An optical tower has a cleaning hatch in its front plate. The hatch must be shut against light while the instrument measures, and open when the user pushes a sliding carriage 100 mm to the rear. This part rides on the carriage, closes the hatch from behind and holds the user's knob (M4 thread, 20 mm across).

Heights are from the carriage's top face; depths run back from the rear face of the front plate.

- Hatch: 104 wide, from height 6.3 to 113.3.
- Carriage: M3 threads at x ±34, 12 in front of the datum.
- The deck opening that it moves in is 114 wide.
- With the carriage fully back, a wheel hub lies behind: its front is at depth 100 and its underside at height 122.3. The wheel's face is at depth 107.

Sliding takes about 4 N at the knob. Annual need: 1,500.

One bend makes this part: a foot on the carriage and an upright behind the hatch, lasered and folded from 2 mm aluminium 5052-H32, which bends without cracking. It is anodised black against stray light.

The upright stands 0.5 mm behind the front plate, so it slides away without scraping, if the fold is true. Half a degree, a usual error, moves the top edge by 1 mm, and an upright that leans forwards by that much meets the plate 0.5 mm before the carriage is home. The fold is therefore ordered as 90 to 91° between foot and upright; at 91° the top leans 2 mm to the rear and still clears the wheel's face by 2.5 mm. But that lean also widens the slit above the hatch from 0.5 to 2.5 mm, with only the 5 mm lap to stop light. A flap of 91° must therefore be tried with the camera and a bright light before the hatch; if light gets in, each upright must be set to 90° against a gauge before it is anodised. It is 113 mm wide, which laps the hatch by 4.5 mm on each side and leaves 0.5 mm to the deck opening's edges. Its top is at 118.3 mm: 5 mm above the hatch, yet 4 mm below the wheel hub that it runs under when pushed back.

The foot points forwards, to where the carriage's threads are, and has two 3.4 mm holes. The knob's 4.5 mm hole is at height 53.3, near the middle of the hatch, where fingers have room. There 4 N makes about 210 Nmm at the bend, or 3 MPa over the 113 x 2 mm section.

The note at the head of the program states the fold's limits of 90 to 91°, the trial for light, and the setting against a gauge that may follow.

The part in FreeCAD (millimetres):

```python
"""Cover flap. It stands on the carriage, and shuts the front plate's hatch from behind.

The carriage's top face lies at z = 196.7, and the front plate's rear face at y = 28; y runs to the rear.

Fold: 90 to 91 degrees between foot and upright, never less, or the top meets the front plate.
Try a flap of 91 degrees for light first; if any gets in, set each upright to 90 against a gauge before anodising.
"""

import math
import FreeCAD as App
import Part
from FreeCAD import Vector


def grid(xs, ys):
    return [(x, y) for x in xs for y in ys]


def pm(half, middle=0):
    return middle - half, middle + half


THICK = 2
BAY = 72
DECK_Z = 197
CARRIAGE_PLAY = 0.3
CARRIAGE_TOP = DECK_Z - CARRIAGE_PLAY
HATCH_X, HATCH_TOP, FLAP_LAP, FLAP_SCREWS, KNOB_Z = 57, 310, 5, grid(pm(34), (16,)), 250
TOWER_Y = (BAY - 44, BAY + 74)
FLAP_Y = TOWER_Y[0] + 0.5
CLEAR = {2.5: 2.9, 3: 3.4, 4: 4.5, 5: 5.5, 6: 6.6}
UP = Vector(0, 0, 1)
AFT = Vector(0, 1, 0)


def rods(d, length, places, way=UP):
    return [Part.makeCylinder(d / 2, length, p, way) for p in places]


def level(z, points):
    return [Vector(x, y, z) for x, y in points]


left, right = pm(HATCH_X - 0.5)
front = FLAP_Y + THICK / 2 - 20
top = HATCH_TOP + FLAP_LAP

# Both faces of the sheet bend about the same centre
bend_y, bend_z = FLAP_Y - THICK, CARRIAGE_TOP + 2 * THICK
inner, outer = THICK, 2 * THICK


def on_bend(r, angle):
    a = math.radians(angle)
    return Vector(left, bend_y + r * math.cos(a), bend_z + r * math.sin(a))


front_low = Vector(left, front, CARRIAGE_TOP)
front_high = Vector(left, front, CARRIAGE_TOP + THICK)
top_aft = Vector(left, FLAP_Y + THICK, top)
top_fore = Vector(left, FLAP_Y, top)

section = Part.Wire([
    Part.LineSegment(front_low, on_bend(outer, -90)).toShape(),
    Part.Arc(on_bend(outer, -90), on_bend(outer, -45), on_bend(outer, 0)).toShape(),
    Part.LineSegment(on_bend(outer, 0), top_aft).toShape(),
    Part.LineSegment(top_aft, top_fore).toShape(),
    Part.LineSegment(top_fore, on_bend(inner, 0)).toShape(),
    Part.Arc(on_bend(inner, 0), on_bend(inner, -45), on_bend(inner, -90)).toShape(),
    Part.LineSegment(on_bend(inner, -90), front_high).toShape(),
    Part.LineSegment(front_high, front_low).toShape(),
])
flap = Part.Face(section).extrude(Vector(right - left, 0, 0))

holes = rods(CLEAR[3], THICK, level(CARRIAGE_TOP, FLAP_SCREWS))
holes += rods(CLEAR[4], THICK, [Vector(0, FLAP_Y, KNOB_Z)], AFT)
flap = flap.cut(holes)

result = flap
Part.show(result)
```
